- Bolting flange on top of a pivot bearing block; through it a rocking axle carries one end of a 70 t container vehicle.
- Datum: the pivot's axis and the block's face toward the axle.
- The block is 300 wide and 80 long along the axis; its top is 135 mm above the axis. The flange is joined to it there.
- Above lies a faced steel pad, 470 x 170, which starts at the same face. It has four M24 threads: 195 mm to each side, 30 and 140 mm from the datum face. The bolts come from below.
- The pad's lower face is 183 mm above the axis.
- Loads: 240 kN upward at rest; when braking, 375 kN upward with 74 kN along the axis, always away from the axle.
- 80 a year, outdoors.

The braking push acts 183 mm below the joint and tips the block by 13.5 kN m. Together with 375 kN upward, this moves the resultant 36 mm outward from the block's middle, to 76 mm from the datum face. That is almost the edge of the 80 mm block, so the flange has to reach further out. At 170 mm it has the resultant near its middle when braking. At rest the load sits nearer the axle, and the bolts' preload keeps the joint closed.

It is plasma cut from 50 mm S355, welded to the block and then faced parallel to the bore, which takes 2 mm and leaves 48. With 375 kN spread over the flange, its 90 mm overhang sees about 50 MPa at the block's face.

The four holes are 26 mm, and are drilled: plasma would leave so narrow a hole tapered in 50 mm plate. They lie 45 mm outside the block's flanks, which leaves room for a socket on the M24 heads.

CAD program (CadQuery, mm):

```python
"""Pillow foot. The origin is the middle of its underside, 135 above the pivot's axis and 85 from the datum face; y runs along that axis and z up."""

import cadquery as cq

PLATE = 10
CLEAR = {3: 3.4, 6: 6.6, 8: 9, 10: 11, 12: 13.5, 14: 15.5, 16: 17.5, 20: 22, 24: 26}
SKIM = 2
PILLOW_FOOT = (470, 170)
PILLOW_FOOT_T = 50
PILLOW_BOLTS = (390, 110)


def bolted_pad(size, thick, bolts, hole):
    return (
        cq.Workplane("XY")
        .box(*size, thick, centered=(True, True, False))
        .edges("|Z")
        .fillet(PLATE)
        .faces(">Z")
        .workplane(origin=(0, 0, thick))
        .rarray(*bolts, 2, 2)
        .hole(hole)
    )


def make_pillow_foot():
    return bolted_pad(PILLOW_FOOT, PILLOW_FOOT_T - SKIM, PILLOW_BOLTS, CLEAR[24])


result = make_pillow_foot()
```
